The driver of a slow flatbed cart sits behind a tubular guard, and this panel fills one of its angled side bays so that legs stay inside. The bay is framed by 20 mm tube with a 3 mm wall. From the front upright's centreline at deck level, the rear upright stands 323 mm away; the top rail's centreline falls at 33 degrees from 540 mm at the front to 330 mm at the rear, and turns down there on a 30 mm centreline radius. The deck closes the bottom. The driver should catch movement beyond the panel, but no opening may exceed 25 mm. The top rail may be pushed with 500 N, and the panel should brace it. Forty are made a year.

A panel that braces the frame has to be joined along every edge, so it is cut to the bay: 303 mm between the tubes' faces, its top parallel to the rail, with a 20 mm corner radius that follows the inside of the rail's bend. It is 3 mm S235 sheet, the same as the tube's wall, so both sides of the weld heat alike.

Fifty-eight round holes of 20 mm let the driver see through and stay under the 25 mm limit. They stand in seven staggered columns, 40 mm apart with a 48 mm pitch, and the columns shorten from ten holes to seven under the sloping rail. At least 26 mm of steel is left between holes, so the sheet still works as a brace. Outline and holes are cut by laser in one run. Bought perforated sheet would leave cut holes along the sloping edge, where the weld goes.

The part in build123d (millimetres):

```python
"""Guard wing."""

from math import cos, dist, radians, tan
from build123d import *

SHEET = 3
DECK_HALF = 600
DECK_FRONT, DECK_CORNER, DECK_REAR, CORNER_ANGLE = -1180, -975, 1025, 52
FRONT_HALF = DECK_HALF - (DECK_CORNER - DECK_FRONT) * tan(radians(CORNER_ANGLE))
GUARD_D = 20
GUARD_BEND = 30
GUARD_H = 540
GUARD_SLOPE = 33
GUARD_INSET = GUARD_D / 2 + 2  # from the edge of the deck, which leaves a land for the weld
HOLE_D, HOLE_PITCH, COLUMN_PITCH, HOLE_LOW, WING_FIRST = 20, 48, 40, 41, 37
WING_COLUMNS = (10, 9, 9, 8, 8, 7, 7)


def tand(angle):
    return tan(radians(angle))


def outline(corners):
    """A polygon through (x, y) or (x, y, corner radius)."""
    with BuildSketch() as sketch:
        with BuildLine():
            Polyline(*[c[:2] for c in corners], close=True)
        make_face()
        for x, y, r in [c for c in corners if len(c) > 2]:
            fillet(sketch.vertices().sort_by_distance((x, y, 0))[0], r)
    face = sketch.face()
    return Sketch([face if face.normal_at().Z > 0 else -face])


def deck_corners(inset):
    """Front, corner and rear of the deck's near edge, set in by inset."""
    return [(DECK_FRONT + inset, inset * tand(45 - CORNER_ANGLE / 2) - FRONT_HALF), (DECK_CORNER + inset * tand(CORNER_ANGLE / 2), inset - DECK_HALF), (DECK_REAR - inset, inset - DECK_HALF)]


GUARD_FRONT, GUARD_END = deck_corners(GUARD_INSET)[:2]
WING_L = dist(GUARD_FRONT, GUARD_END)


def hole_column(x, k, count):
    return [(x, HOLE_LOW + (k % 2 / 2 + row) * HOLE_PITCH) for row in range(count)]


r = GUARD_D / 2
top = GUARD_H - r / cos(radians(GUARD_SLOPE))
with BuildPart() as part:
    with BuildSketch():
        add(outline([(r, 0), (WING_L - r, 0), (WING_L - r, top - (WING_L - r) * tand(GUARD_SLOPE), GUARD_BEND - r), (r, top - r * tand(GUARD_SLOPE), 2)]))
        with Locations(*[p for k, count in enumerate(WING_COLUMNS) for p in hole_column(WING_FIRST + k * COLUMN_PITCH, k, count)]):
            Circle(HOLE_D / 2, mode=Mode.SUBTRACT)
    extrude(amount=SHEET)

result = part.part
```
